Inside a generator's 2 mm aluminium rear panel, each water connection needs an anchor that joins a screwed port to a copper tube and keeps spanner torque off the tube. On the port's axis the panel has a 23 mm hole, with four 5.5 mm holes on a 24 mm square for M5 x 10 screws from outside. The port enters through the large hole: M16 x 1.5, 20 mm long under a flat 21.8 mm shoulder, sealing on a 17 x 1.5 mm O-ring. From the other side comes a soft copper tube, 12 mm outside and 10 mm inside, on the same axis; the shop joins it by torch. Hose fittings are tightened to 14 N·m. Water is at 5 to 35 °C and up to 4.1 bar, and must not meet aluminium. A neighbouring flange leaves 38 mm across the axis. With two per generator, 1,200 are made a year.

The 14 N·m has to end in the panel. Four M5 threads on the 24 mm square lie 17 mm from the axis, so each screw takes 14,000 / (4 × 17) = 206 N and the tube takes none.

Brass suits both ends: it cuts clean threads, brazes to copper with a torch and may touch the water. The block is milled from 35 mm square bar, which leaves 3 mm of metal outside the screw threads and fits the 38 mm gap.

On the panel side a seat 20 mm wide and 1.15 mm deep squeezes the 1.5 mm O-ring by 23%. The port's 21.8 mm shoulder closes over it, metal to metal. The M16 thread is 23 mm deep, so the 20 mm stub never bottoms before the shoulder seats.

The far end has a socket 12.1 mm wide and 10 mm deep, with 0.05 mm all round for the braze. A 10 mm bore behind it stops the tube and matches its inside. Thread and drill run-out take 26 mm of the 42 mm length, the socket 10 mm, and the drill point and this stop the rest.

CAD program (OpenSCAD, mm):

```openscad
// Port block.

$fn = 96;

PORT_HOLES = 24;
PORT_THREAD = 16;
BORE = 10;
BLOCK = 35;
BLOCK_LENGTH = 42;
BLOCK_THREAD = 23;
SEAL_SEAT = [20, 1.15];  // diameter, depth
SOCKET_DEPTH = 10;
TUBE_SEAT = 12.1;

TAP_DRILL = [[5, 4.2], [PORT_THREAD, 14.5]];  // thread, drill
TAP_RUNOUT = 3;

eps = 0.01;


// The corners of a rectangle about the origin.
module grid(dx, dy) {
    for (x = [-dx / 2, dx / 2], y = [-dy / 2, dy / 2])
        translate([x, y, 0]) children();
}


// A hole down from z = 0.
module hole(d, depth) {
    translate([0, 0, -depth]) cylinder(d = d, h = depth + eps);
}


// Blind thread, with the tap drill's run-out and point below it.
module tapped(d, depth) {
    core = lookup(d, TAP_DRILL);
    end = depth + TAP_RUNOUT;
    rotate_extrude()
        polygon([
            [0, eps],
            [d / 2, eps],
            [d / 2, -depth],
            [core / 2, -depth],
            [core / 2, -end],
            [0, -end - 0.3 * core]
        ]);
}


difference() {
    translate([-BLOCK / 2, -BLOCK / 2, -BLOCK_LENGTH])
        cube([BLOCK, BLOCK, BLOCK_LENGTH]);

    tapped(PORT_THREAD, BLOCK_THREAD);
    grid(PORT_HOLES, PORT_HOLES) tapped(5, 10);
    hole(SEAL_SEAT[0], SEAL_SEAT[1]);
    hole(BORE, BLOCK_LENGTH + eps);
    translate([0, 0, -BLOCK_LENGTH]) rotate([180, 0, 0])
        hole(TUBE_SEAT, SOCKET_DEPTH);
}
```
